This is the 890 mm frame of a belt-driven linear module, held down by M8 square nuts in two rows 40 mm apart, at any pitch, with blocks closing both ends (M6 screws 32 mm either side of the middle at height 7, 5 mm dowels 33 mm either side at 38.5). Measured from underside and mid-plane, one 15 mm rail lies at height 28 and another stands on the side, its foot 37.5 mm out and its centre at 48.5; each has M4 screws at 60 mm pitch into a steel strip 8 × 4 mm. A 50 mm belt runs with its back at 78.0 and returns with its back at 12.6, belt clamps 63 mm wide travel with their screws between 56.5 and 77.8, and a 24 mm neck rises through the top to a carriage whose underside is at 82; sensors slide on M3 nuts at 61.5, and their cable junction is held by M4 nuts in a slot 8 at 25.5, both on the side away from the second rail. Guide blocks press with 2 kN and pull sideways with 1.5 kN; the belt squeezes the ends together with 2.8 kN; 600 are needed a year.

Two belt cavities, four kinds of nut slot and two rail seats along 890 mm call for an extrusion, and 600 beams use 534 m of it a year. I take 6063-T6, 80 × 80 mm.

- **Top:** the slot is 27 mm wide, 1.5 clear of the neck on each side. Its lips are 1.2 mm thick, with their underside at 78.6, so the belt passes 0.6 below them. The bay for the clamps is 65 wide.
- **Bottom:** the return cavity is 56 wide with its floor at 11.8, 0.8 below the belt.
- **Rail seats:** the die leaves 0.4 mm on both. They are milled in one set-up, so that they lie parallel, each with a shoulder to set the rail against.
- **Nut slots:** the end blocks close the slots underneath, so a 24 mm opening near each end lets the M8 nuts in.

The end screws' holes and the dowels' pilot holes come from the die; they are tapped and reamed.

The model, in FreeCAD:

```python
"""Beam."""

import math
import FreeCAD as App
import Part
from FreeCAD import Vector

TAP_DRILL = {3: 2.5, 4: 3.3, 5: 4.2, 6: 5.0}
DOWEL_D = 5
DOWEL_TIGHT = DOWEL_D - 0.02
DOWEL_HOLE = 7.5
DOWEL_LEAD = 0.3
BEAM_L, BEAM_W, BEAM_H, BEAM_R = 890, 80, 80, 3
DIE_R = 0.4  # least corner of the extrusions
SLOT_W, LIP_RECESS_W, LIP_RECESS, LIP_Z = 27, 44, 0.2, 78.6
BAY_W, BAY_Z, BAY_CORNER = 65, 55.5, 3.5  # under the lips, for the belt and its clamps
ROOM_W, WEB_Z, WEB_T = 54, 30, 3  # upper cavity and the web under it
RETURN_W, RETURN_Z = 56, 11.8  # lower cavity for the returning belt
KEEL_W, KEEL_Z = 15, 17.5  # boss round the inner rail's nut slot
VOIDS = [(33.5, 48, 7, 9), (0, 6, 20, 6)]  # y, z, width, height
SIDE_SLOT, SIDE_SLOT_Z = (8.2, 2.2, 16.5, 6.8), 25.5  # opening, lip, room, room's depth: slot 8 of the 30 series, whose hammer nuts drop in anywhere
FOOT_SLOT, FOOT_SLOT_Y = (8.2, 3, 13.5, 6), 20  # two mounting slots underneath, for DIN 562 M8 square nuts
ENTRY_X, ENTRY_L, ENTRY_R, ENTRY_DEPTH = 425, 24, 4.5, 4  # lets those nuts in, at both ends of each slot
SENSOR_SLOT, SENSOR_SLOT_Z = (3.4, 1.5, 6.2, 4), 61.5  # for DIN 562 M3 square nuts
NUT_SLOT = (4.6, 2, 9, 6)  # under each rail, for its nut strip
END_SCREW_Y, END_SCREW_Z = 32, 7
END_THREAD = 19
END_DOWEL_Y, END_DOWEL_Z, DOWEL_PORT = 33, 38.5, 4.2
RAIL_W = 15
SIDE_SEAT_Y, SIDE_RAIL_Z = -37.5, 48.5
INNER_SEAT_Z, INNER_SEAT_W = 28, 17
X = Vector(1, 0, 0)


def drilled(d, depth, mouth, into, lead=0):
    tools = [Part.makeCylinder(d / 2, depth, mouth, into)]
    if lead:
        tools.append(Part.makeCone(d / 2 + lead, d / 2, lead, mouth, into))
    return tools


def pointed(d, depth, mouth, into):
    """A hole that ends in the point of a 140 degree drill."""
    point = d / 2 * math.tan(math.radians(20))
    return drilled(d, depth, mouth, into) + [Part.makeCone(d / 2, 0, point, mouth + into * depth, into)]


def reamed(d, depth, mouth, into):
    return drilled(d, depth, mouth, into, DOWEL_LEAD) + pointed(round(d - 0.2, 1), depth + 1, mouth, into)


def between(y0, y1, z0, z1):
    """A bar as long as the beam, by its sides."""
    return Part.makeBox(BEAM_L, y1 - y0, z1 - z0, Vector(-BEAM_L / 2, y0, z0))


def lengthwise(shape):
    """The edges that run the length of the beam."""
    return [e for e in shape.Edges if e.Length > BEAM_L - 1]


def t_slot(sizes, y, z, turn):
    """A T-slot that opens at (y, z), upward before it is turned."""
    opening, lip, room, depth = sizes
    bars = [
        between(-opening / 2, opening / 2, -lip, 1),
        between(-room / 2, room / 2, -lip - depth, -lip),
    ]
    return [b.rotated(Vector(0, 0, 0), X, turn).translated(Vector(0, y, z)) for b in bars]


def extrusion():
    """The extrusion, with its two rail seats."""
    side = BEAM_W / 2
    bay = between(-BAY_W / 2, BAY_W / 2, BAY_Z, LIP_Z)
    bay = bay.makeChamfer(BAY_CORNER, [e for e in lengthwise(bay) if e.CenterOfMass.z > LIP_Z - 1])
    body = between(-side, side, 0, BEAM_H)
    for cavity in (
        between(-SLOT_W / 2, SLOT_W / 2, LIP_Z, BEAM_H),
        bay,
        between(-ROOM_W / 2, ROOM_W / 2, WEB_Z, BAY_Z),
        between(-RETURN_W / 2, RETURN_W / 2, RETURN_Z, WEB_Z - WEB_T),
    ):
        body = body.cut(cavity)
    body = body.fuse(between(-KEEL_W / 2, KEEL_W / 2, KEEL_Z, WEB_Z))
    body = body.fuse(between(-INNER_SEAT_W / 2 - WEB_T, INNER_SEAT_W / 2 + WEB_T, INNER_SEAT_Z - WEB_T, WEB_Z))
    body = body.removeSplitter()

    slots = []
    for s in (-1, 1):
        slots += t_slot(SIDE_SLOT, s * side, SIDE_SLOT_Z, -90 * s)
        slots += t_slot(FOOT_SLOT, s * FOOT_SLOT_Y, 0, 180)
        slots += t_slot(SENSOR_SLOT, s * side, SENSOR_SLOT_Z, -90 * s)
    slots += t_slot(NUT_SLOT, 0, INNER_SEAT_Z, 0)
    slots += t_slot(NUT_SLOT, SIDE_SEAT_Y, SIDE_RAIL_Z, 90)
    for slot in slots:
        body = body.cut(slot)
    body = body.removeSplitter()

    body = body.makeFillet(DIE_R, [
        e for e in lengthwise(body)
        if abs(e.CenterOfMass.y) < side - 1 or 1 < e.CenterOfMass.z < BEAM_H - 1
    ])
    body = body.makeFillet(BEAM_R, [
        e for e in lengthwise(body)
        if abs(e.CenterOfMass.y) > side - 1 and not 1 < e.CenterOfMass.z < BEAM_H - 1
    ])

    cuts = [
        between(RAIL_W / 2 - INNER_SEAT_W, RAIL_W / 2, INNER_SEAT_Z, WEB_Z + 1),
        between(-side - 1, SIDE_SEAT_Y, SIDE_RAIL_Z - RAIL_W / 2, SENSOR_SLOT_Z),
        between(-LIP_RECESS_W / 2, LIP_RECESS_W / 2, BEAM_H - LIP_RECESS, BEAM_H + 1),
    ]
    for y, z, w, h in VOIDS:
        void = between(y - w / 2, y + w / 2, z - h / 2, z + h / 2)
        cuts.append(void.makeFillet(1.5, lengthwise(void)))
    for s in (-1, 1):
        cuts.append(Part.makeCylinder(TAP_DRILL[6] / 2, BEAM_L, Vector(-BEAM_L / 2, s * END_SCREW_Y, END_SCREW_Z), X))
        cuts.append(Part.makeCylinder(DOWEL_PORT / 2, BEAM_L, Vector(-BEAM_L / 2, s * END_DOWEL_Y, END_DOWEL_Z), X))
    for c in cuts:
        body = body.cut(c)
    return body.removeSplitter()


beam = extrusion()

entry = Part.makeBox(ENTRY_L, FOOT_SLOT[2], ENTRY_DEPTH, Vector(-ENTRY_L / 2, -FOOT_SLOT[2] / 2, 0))
entry = entry.makeFillet(ENTRY_R, [e for e in entry.Edges if e.BoundBox.ZLength > ENTRY_DEPTH / 2])
for x in (-ENTRY_X, ENTRY_X):
    for y in (-FOOT_SLOT_Y, FOOT_SLOT_Y):
        beam = beam.cut(entry.translated(Vector(x, y, 0)))

for end in (-1, 1):
    into = Vector(-end, 0, 0)
    for s in (-1, 1):
        holes = drilled(6, END_THREAD, Vector(end * BEAM_L / 2, s * END_SCREW_Y, END_SCREW_Z), into)
        holes += reamed(DOWEL_TIGHT, DOWEL_HOLE, Vector(end * BEAM_L / 2, s * END_DOWEL_Y, END_DOWEL_Z), into)
        for hole in holes:
            beam = beam.cut(hole)

result = beam.removeSplitter()
Part.show(result)
```
